Design the serving tray of a restaurant robot, 9,000 a year. It carries 10 kg of dishes, including a 350 mm round platter, and must keep them from sliding off when the robot brakes. From the tray's centre, uprights stand 204 mm to each side. Underneath lies a hoop of 12 mm square tube, 360 x 400 mm between centre lines, with 4.5 mm holes 180 mm to each side, at 29 mm ahead and 85 mm behind the centre. A loose 1.5 mm silicone mat covers the surface. Guests reach in from front and rear, and staff wipe off soup and sauce every day.

I make the tray 400 x 480 mm, which leaves 4 mm to each upright and 396 mm between the side lips for the platter. It is laser-cut from 5052-H32 aluminium, which bends well, and powder-coated against food.

Lips are bent up on the straight edges only. Corners have a 68 mm radius and stay flat, since a lip round them would need a drawing die. The side lips stand 9.5 mm above the mat. The end lips are lower, 5.5 mm, where hands lift dishes out. Lip ends are rounded to 4 mm.

The 2 mm sheet spans about 348 x 388 mm inside the hoop. Under an even 100 N it sags 0.053 x 0.00074 x 348⁴/(70,000 x 2³) = 1 mm. Four 4 mm holes take flush press-in studs that point down through the hoop, so nothing stands up under the mat.

CAD program (build123d, mm):

```python
"""Tray."""

import math
from build123d import *

TRAY_W = 400
TRAY_L = 480
TRAY_R = 68
TRAY_T = 2
SIDE_LIP, END_LIP, LIP_R = (332, 13), (250, 9), 4  # length and height; corner radius
FRAME_W = 360
STUD_Y = (-29, 85)
SIDES = (1, -1)


def tan(degrees):
    return math.tan(math.radians(degrees))


def sin(degrees):
    return math.sin(math.radians(degrees))


def both(points):
    """Each point and its mirror image across the middle plane."""
    return [(s * p[0], *p[1:]) for s in SIDES for p in points]


def rounded(points):
    """A polygon face; a third number rounds that corner."""
    ends, edges = [], []
    for before, p, after in zip([points[-1], *points], points, [*points[1:], points[0]]):
        here, r = Vector(p[:2]), p[2] if len(p) > 2 else 0
        a, b = (Vector(before[:2]) - here).normalized(), (Vector(after[:2]) - here).normalized()
        half = a.get_angle(b) / 2
        ends.append((here + a * (r / tan(half)), here + (a + b).normalized() * (r / sin(half) - r), here + b * (r / tan(half))) if r else (here,))
    for corner, following in zip(ends, [*ends[1:], ends[0]]):
        if len(corner) > 1:
            edges.append(Edge.make_three_point_arc(*corner))
        if (following[0] - corner[-1]).length > 1e-6:
            edges.append(Edge.make_line(corner[-1], following[0]))
    face = Face(Wire(edges))
    return face if face.normal_at().Z > 0 else -face


def folded(path, t):
    """The section of a sheet that lies left of path, bent to an inside radius of one thickness."""
    ways = [(Vector(b) - Vector(a)).normalized() for a, b in zip(path, path[1:])]
    near, far = [], []
    for p, a, b in zip(path, [ways[0], *ways], [*ways, ways[-1]]):
        turn = a.cross(b).Z
        q = Vector(p) + Vector(-a.Y - b.Y, a.X + b.X) * (t / (1 + a.dot(b)))
        near.append((*p, 0 if abs(turn) < 1e-6 else 2 * t if turn > 0 else t))
        far.append((q.X, q.Y, 0 if abs(turn) < 1e-6 else t if turn > 0 else 2 * t))
    return rounded(near + far[::-1])


def tray_plan(notch, relief):
    """The outline with its round corners, cut back along the four lips."""
    with BuildSketch() as plan:
        RectangleRounded(TRAY_W, TRAY_L, TRAY_R)
        with Locations(*both([(TRAY_W / 2, 0)])):
            RectangleRounded(2 * notch, SIDE_LIP[0] + 2 * relief, 1, mode=Mode.SUBTRACT)
        with Locations((0, TRAY_L / 2), (0, -TRAY_L / 2)):
            RectangleRounded(END_LIP[0] + 2 * relief, 2 * notch, 1, mode=Mode.SUBTRACT)
    return plan.face()


STUDS = both([(FRAME_W / 2, y) for y in STUD_Y])

with BuildPart() as tray:
    extrude(tray_plan(2 * TRAY_T + 1.5, 3), amount=TRAY_T)
    for plane, half, (length, high) in ((Plane.XZ, TRAY_W / 2, SIDE_LIP), (Plane.YZ, TRAY_L / 2, END_LIP)):
        extrude(plane * folded([(-half, high), (-half, 0), (half, 0), (half, high)], TRAY_T), amount=length / 2, both=True)
        fillet(tray.edges().filter_by(lambda edge: abs(edge.center().Z - high) < 0.01 and edge.length < 2 * TRAY_T), LIP_R)
    with Locations(*STUDS):
        Hole(2)  # flush M4 clinch studs

result = tray.part
```
